Two plates grip a syringe's plunger and move the crossbar of a small lift. Design the plate that takes the screw points; 5,000 a year.

Datum: middle of the plunger's thumb disc, x toward the barrel, z up.

- The disc is 32.5 mm across and 2 mm thick. Behind it run crossed ribs 1.4 mm thick; the upright one is clamped between the plates.
- The other plate is 10 mm thick, with 3.8 mm holes at x 7, z ±20.5 for 19 mm screws.
- The crossbar, 10 mm thick, lies across at x -17, z -5.5. It turns as it is pushed and pulled, and must lift out upward.
- The base's top is at z -21.5 and the base is 10 mm thick. Lowered, the plate must stop against its edge at x 12.5. Raised, another edge comes to x -26 and must be cleared.

Peak force on the pair: 62 N from the plunger, either way, and 84 N at the lower stop.

The plate must push, pull and let go upward, so it combines a slot for the disc with an open hook. It is laser-cut from 10 mm plywood, which holds the 7.6 mm of screw left after the other plate and the rib.

The disc sits in an upright slot, 33.5 x 2.5 mm. A level slot from there to the back edge clears the second rib and gives the laser an open cut. The two 2.5 mm pilots are drilled.

The hook is 10.5 mm wide and leaves 1.25 mm under the bar, so the bar's weight stays off the plunger. A round seat 0.5 mm deep in the pushing face stops the turning bar from rolling upward. The lip for pulling rises 4 mm above the bar's axis.

The back reaches down to z -25.5. With a heel radius of only 1 mm it meets the base on a flat 3 mm high. A 45° bevel under the hook clears the other edge by 3.5 mm.

The model, in CadQuery:

```python
"""Near pusher, drawn lying flat: y here is the brief's z, and the face on z = 0 lies against the plunger's rib."""

import cadquery as cq

PLY = 10
PLAY = 0.5  # between wooden faces that pass each other
HOOK_H = 4
PILOT_D = 2.5  # drilled, as the laser cuts no hole under 0.7 of the board's thickness
NICK_R = 0.5  # the nick in an edge at which a board parts from its sheet
FOOT_R = 16
BAR_D = 10
BASE_TOP = HOOK_H + PLY
RAM_Z = 35.5
PUSHER_BACK, PUSHER_H, PUSHER_CORNER_R = 12.5, 51, 4
PUSHER_REACH = 17  # from the thumb disc to the crossbar
PUSHER_SLOT_W, PUSHER_SLOT_L, PUSHER_SLOT_R = 2.5, 33.5, 2
PUSHER_SCREW_X, PUSHER_SCREW_PITCH, PUSHER_NICK_Z = 7, 41, 19.5
HEEL_R = 1  # tighter than the upper corners, so that the back meets the base's edge on a flat
HOOK_W, HOOK_SINK = BAR_D + PLAY, 1  # the crossbar stays clear of the hook's floor, and lifts out freely
SEAT_DEPTH = 0.5  # a round seat in the face that pushes, so that the turning crossbar doesn't roll up it
LIP_REACH, LIP_H, LIP_R = 15, 4, 1.5  # the hook's lip, from the crossbar's axis
BAR_DROP = RAM_Z - BASE_TOP - FOOT_R


def corners(body, *points):
    upright = body.edges("|Z")
    return body.newObject(
        [upright.edges(cq.selectors.NearestToPointSelector((x, y, PLY / 2))).val() for x, y in points]
    )


screw_hole = PILOT_D

high, half_slot = PUSHER_H / 2, PUSHER_SLOT_W / 2
hook = -PUSHER_REACH - SEAT_DEPTH
front, cheek, lip = hook + HOOK_W / 2, hook - HOOK_W / 2, -PUSHER_REACH - LIP_REACH
lip_top, bend = LIP_H - BAR_DROP, -BAR_DROP - HOOK_SINK

plate = (
    cq.Workplane("XY")
    .moveTo(cheek, bend)
    .lineTo(cheek, lip_top)
    .lineTo(lip, lip_top)
    .lineTo(lip, LIP_REACH - high)
    .lineTo(-PUSHER_REACH, -high)
    .lineTo(PUSHER_BACK, -high)
    .lineTo(PUSHER_BACK, high)
    .lineTo(front, high)
    .lineTo(front, bend)
    .threePointArc((hook, bend - HOOK_W / 2), (cheek, bend))
    .close()
    .extrude(PLY)
)
plate = corners(plate, (PUSHER_BACK, -high)).fillet(HEEL_R)
plate = corners(plate, (PUSHER_BACK, high), (front, high)).fillet(PUSHER_CORNER_R)
plate = corners(plate, (lip, lip_top), (cheek, lip_top)).fillet(LIP_R)

seat = cq.Workplane("XY").center(-PUSHER_REACH, -BAR_DROP).circle(HOOK_W / 2).extrude(PLY)
slot = (
    cq.Workplane("XY")
    .rect(PUSHER_SLOT_W, PUSHER_SLOT_L)
    .extrude(PLY)
    .union(cq.Workplane("XY").box(PUSHER_BACK, PUSHER_SLOT_W, PLY, centered=(False, True, False)))
)
plate = plate.cut(seat).cut(slot)
plate = corners(
    plate, *[(x, y) for x in (half_slot, PUSHER_BACK) for y in (-half_slot, half_slot)]
).fillet(PUSHER_SLOT_R)

screws = (
    cq.Workplane("XY")
    .pushPoints([(PUSHER_SCREW_X, -PUSHER_SCREW_PITCH / 2), (PUSHER_SCREW_X, PUSHER_SCREW_PITCH / 2)])
    .circle(screw_hole / 2)
    .extrude(PLY)
)
nick = cq.Workplane("XY").center(PUSHER_BACK, PUSHER_NICK_Z).circle(NICK_R).extrude(PLY)

result = plate.cut(screws).cut(nick)
```
